The floor of a 90 g dashboard device closes its shell and carries its circuit board. From the steel ring's centre, at the height of the underside (y rearward, z up), the shell's inside is about 59 mm wide and runs from y -29.5 to 30.5. Its four bosses end at z 3.5, at (±16.5, -21) and (±15.5, 20.1), with 1.6 mm pilots, and a channel 9.7 mm wide opens at its rear, as far as y 31. The board lies at z 5, is 1 mm thick and ends in a rear tongue at y 29.3, whose USB socket stands in the channel from z 6 up. It has 2.2 mm holes at (-21.2, -12.2) and (22.3, 9) and 2 mm holes at (21.2, -12.2) and (-22.3, 9); a frame with matching legs stands on it. Underneath come a flat pad, 58 mm across, and a steel ring of 40 x 20 x 0.76 mm that may not stand proud. Keys pressed with 50 N push the frame sideways. The cabin reaches 70 °C, the device must open for repair, and the yearly need is 20,000.

Everything is located from this plate, so posts, pins and screw seats are moulded in one piece of PC-ABS, which bears the heat. The plate is 2 mm thick, with a lip up to 3.5 mm that fits the shell with about 0.1 mm of play a side. A tongue in the rear channel sets its angle.

Screws 2 x 6 mm come from below. Their 1.66 mm heads sit in wells at least 2.2 mm deep, so the pad lies flat; webs join the wells to the lip. Two pins of 1.9 mm rise 3 mm through the board into the frame's legs and help the screws take the sideways push.

The ring's recess is 0.9 mm deep, and the plate is raised by as much above it to keep the wall even. A notch, 6 mm wide and 2.5 mm deep, lets a tool pry the plate out. A flat on the edge keeps the gate's stub off the shell.

The part in build123d (millimetres):

```python
"""Base plate."""

import functools
import math
from build123d import *

PAD_D = 58
SKIN = [
    [(0, -31.5, 0), (0, -31.4, 1.1), (0, -31.2, 2.3), (0, -30.9, 3.7), (0, -30.5, 5.2), (0, -30, 6.5)],  # chin
    [(23.3, -23.3, 0), (22.9, -23.5, 3.3), (23.1, -22.9, 7.1), (23.3, -22.7, 11.6), (21.9, -23.5, 14.3), (20.7, -23.3, 15.2)],  # cheek
    [(31.5, 0, 0), (31.2, -1.3, 8.5), (31, -5.4, 16.1), (27.8, -12.3, 25.9), (25.3, -19.8, 36.1), (23.4, -19.9, 35.8)],  # flank
    [(22.6, 23, 0), (22.7, 20.9, 24.8), (25.1, 13.3, 42.9), (25.9, -2.1, 45.9), (19.9, -19.1, 48.3), (17.9, -19.2, 46.5)],  # temple
    [(0, 32.5, 0), (0, 30.9, 35), (0, 27.4, 55.3), (0, 6.2, 57.5), (0, -19.4, 55.1), (0, -19.8, 52.3)],  # spine
]
ROOM = [  # the same ribs a wall of 2.1 further in, ending on the back of the face wall
    [(0, -29.5, 0), (0, -28.5, 4.6), (0, -28.2, 6.2), (0, -28.5, 5), (0, -25.7, 5.6), (0, -18, 10.8)],
    [(21.9, -21.9, 0), (21.3, -21.6, 4.5), (21.6, -22.1, 9.4), (18.1, -23.1, 12.4), (20.2, -23.9, 10.7), (19.6, -17.7, 13.7)],
    [(29.5, 0, 0), (28.9, -3.1, 9), (28.3, -7.6, 17.7), (25.5, -11.3, 26.2), (24.9, -13.1, 32.2), (23.6, -15.9, 34.4)],
    [(21.2, 21.6, 0), (23.1, 17, 21.5), (23.4, 12.8, 37.2), (21.5, 3.4, 45), (19.2, -6.8, 47.4), (15.6, -14.7, 47.8)],
    [(0, 30.5, 0), (0, 28.8, 30.1), (0, 26.5, 48.1), (0, 12.1, 52.8), (0, -4.1, 53.6), (0, -14.4, 52.1)],
]
RING_POINTS = 64
DRAFT = 1
ROOT_R = 0.4
FACE_Z, FACE_Y, FACE_LEAN = 30, -18.5, 5
FACE = Plane(Location((0, FACE_Y, FACE_Z), (90 - FACE_LEAN, 0, 0)))
FACE_WALL = 2.2
BOARD_Z = 5
BOARD_T = 1
BOARD_TOP = BOARD_Z + BOARD_T
BOARD_REAR = 29.3
BOARD_SCREWS = [(-21.2, -12.2), (22.3, 9)]
BOARD_PINS = [(-x, y) for x, y in BOARD_SCREWS]
PIN_D = 1.9
PORT_W = 9.5
PORT_FLOOR = 30.75
BOSS_D = 4
BOSS_Z = 3.5
FRONT_BOSSES, REAR_BOSSES = ([(side * x, y) for side in (-1, 1)] for x, y in ((16.5, -21), (15.5, 20.1)))
BOSSES = FRONT_BOSSES + REAR_BOSSES
BASE_T, BASE_FIT, LIP_W = 2, 0.997, 1.9
PRY_W, PRY_DEEP = 6, 2.5
GATE_FLAT_X = 28.8
WELL_D, WELL_WALL, WELL_HOLE, WELL_WEB = 4.4, 1.4, 2.4, 5.6
DOME_SCREW_Z, BOARD_SCREW_Z = BOSS_Z - 1.3, BOARD_Z - 1
RING_OD = 40
RING_ID = 20
RING_SUNK = 0.9
RIB_T = 1
ON_FLOOR = (Align.CENTER, Align.CENTER, Align.MIN)


def bezier(points, t):
    n = len(points) - 1
    return sum((Vector(p) * (math.comb(n, k) * t**k * (1 - t) ** (n - k)) for k, p in enumerate(points)), Vector())


def girdle(five):
    """Points of the smooth closed line through one point of each rib and their mirror images, starting at the chin."""
    eight = [*map(Vector, five), *(Vector(-x, y, z) for x, y, z in five[3:0:-1])]
    share = lambda a: (1 + 2 * (math.cos(a) + math.cos(2 * a) + math.cos(3 * a)) + math.cos(4 * a)) / 8
    return [sum((p * share(math.tau * (i / RING_POINTS - k / 8)) for k, p in enumerate(eight)), Vector()) for i in range(RING_POINTS)]


def hoop(points):
    return Wire([Edge.make_spline(points, periodic=True)])


def foot(inset, z, ribs=SKIN):
    """The outline of the foot, moved in and up."""
    return girdle([Vector(rib[0]) - Vector(rib[0]).normalized() * inset + Vector(0, 0, z) for rib in ribs])


def girdles(ribs, count=40):
    return [girdle([bezier(rib, k / count) for rib in ribs]) for k in range(count + 1)]


def lofted(rows):
    """One smooth surface through the girdles, shut by a flat face at each end."""
    wall = Face.make_surface_from_array_of_points([row + row[:1] for row in rows], tol=0.01, min_deg=3, max_deg=5)
    ends = [edge for edge in wall.edges() if (edge @ 0 - edge @ 1).length < 0.001]
    return Solid(Shell([wall, *(Face(Wire([edge])) for edge in ends)]))


@functools.cache
def room():
    """The space inside the dome's wall."""
    back = FACE.offset(-FACE_WALL)
    return lofted(girdles([[*rib[:-1], Vector(rib[-1]).project_to_plane(back)] for rib in ROOM]))


def base_recesses():
    """What is sunk into the base plate from below: the ring's seat and six screw wells."""
    with BuildPart() as tools:
        with BuildSketch():
            Circle(RING_OD / 2 + 0.2)
            Circle(RING_ID / 2 - 0.2, mode=Mode.SUBTRACT)
        extrude(amount=RING_SUNK, taper=3 * DRAFT)
        for spots, seat, top in ((BOSSES, DOME_SCREW_Z, BOSS_Z), (BOARD_SCREWS, BOARD_SCREW_Z, BOARD_Z)):
            with Locations(*spots):
                Cone(WELL_D / 2, WELL_D / 2 - seat * math.tan(math.radians(DRAFT)), seat, align=ON_FLOOR)
                Cylinder(WELL_HOLE / 2, top, align=ON_FLOOR)
    return tools.part


fitted = scale(room(), BASE_FIT, about=(0, 0, 0))
with BuildPart() as base:
    Box(2 * PAD_D, 2 * PAD_D, BOSS_Z, align=ON_FLOOR)
    with BuildSketch(Plane.XY.offset(BASE_T)):  # all but the locating lip is sunk to the plate's thickness
        add(Face(hoop(foot(LIP_W, 0, ROOM))))
    extrude(amount=BOSS_Z, mode=Mode.SUBTRACT)
    fillet(base.edges().filter_by_position(Axis.Z, BASE_T - 0.01, BASE_T + 0.01), ROOT_R + 0.1)
    with BuildSketch(Plane.XY.offset(BASE_T)):  # keeps the wall even over the ring's seat
        Circle(RING_OD / 2 + 1.6)
        Circle(RING_ID / 2 - 1.6, mode=Mode.SUBTRACT)
    extrude(amount=RING_SUNK, taper=30)
    for spots, top in ((BOSSES, BOSS_Z), (BOARD_SCREWS, BOARD_Z)):
        with BuildSketch(Plane.XY.offset(top)):
            with Locations(*spots):
                Circle(WELL_D / 2 + WELL_WALL)
        extrude(amount=BASE_T - top - 0.5, taper=-DRAFT)
    with BuildSketch(Plane.XY.offset(BOSS_Z)):  # webs that join each well fully to the lip
        with Locations(*[Location((x, y), math.degrees(math.atan2(y, x))) for x, y in BOSSES + BOARD_SCREWS]):
            Rectangle(2 * WELL_D, WELL_WEB, align=(Align.MIN, Align.CENTER))
    extrude(amount=BASE_T - BOSS_Z - 0.5, taper=-DRAFT)
    add(fitted, mode=Mode.INTERSECT)
    with BuildSketch():
        with Locations(ROOM[0][0]):  # notch to pry the plate out by
            RectangleRounded(PRY_W, 2 * PRY_DEEP, 0.8)
        with Locations((GATE_FLAT_X, 0)):  # flat that keeps the gate's stub off the dome
            Rectangle(LIP_W, PAD_D, align=(Align.MIN, Align.CENTER))
    extrude(amount=BOSS_Z, taper=-DRAFT, mode=Mode.SUBTRACT)
    with BuildSketch(Plane.XY.offset(BOARD_Z)):  # posts under the board's pins, and a rib under its tongue
        with Locations(*BOARD_PINS):
            Circle(BOSS_D / 2 - 0.2)
        with Locations((0, BOARD_REAR - 2.4)):
            Rectangle(RIB_T + 0.2, 6)
    extrude(amount=BASE_T - BOARD_Z - 0.5, taper=-DRAFT)
    with BuildSketch(Plane.XY.offset(BOARD_Z)):  # pins that locate board and carrier
        with Locations(*BOARD_PINS):
            Circle(PIN_D / 2)
    extrude(amount=BOARD_T + 2)
    chamfer(base.edges().group_by(Axis.Z)[-1], 0.4)
    with BuildSketch():  # tongue that fills the dome's channel under the USB socket and clocks the plate
        with Locations((0, PORT_FLOOR + 0.05)):
            Rectangle(PORT_W - 0.2, PORT_FLOOR - BOARD_REAR - 0.1, align=(Align.CENTER, Align.MAX))
    extrude(amount=BOARD_TOP - 0.3, taper=DRAFT)
    with BuildSketch():
        with Locations((0, BOARD_REAR - 0.8)):
            Rectangle(PORT_W - 0.6, 3)
    extrude(amount=BOSS_Z, taper=DRAFT)
    add(base_recesses(), mode=Mode.SUBTRACT)

result = base.part
```
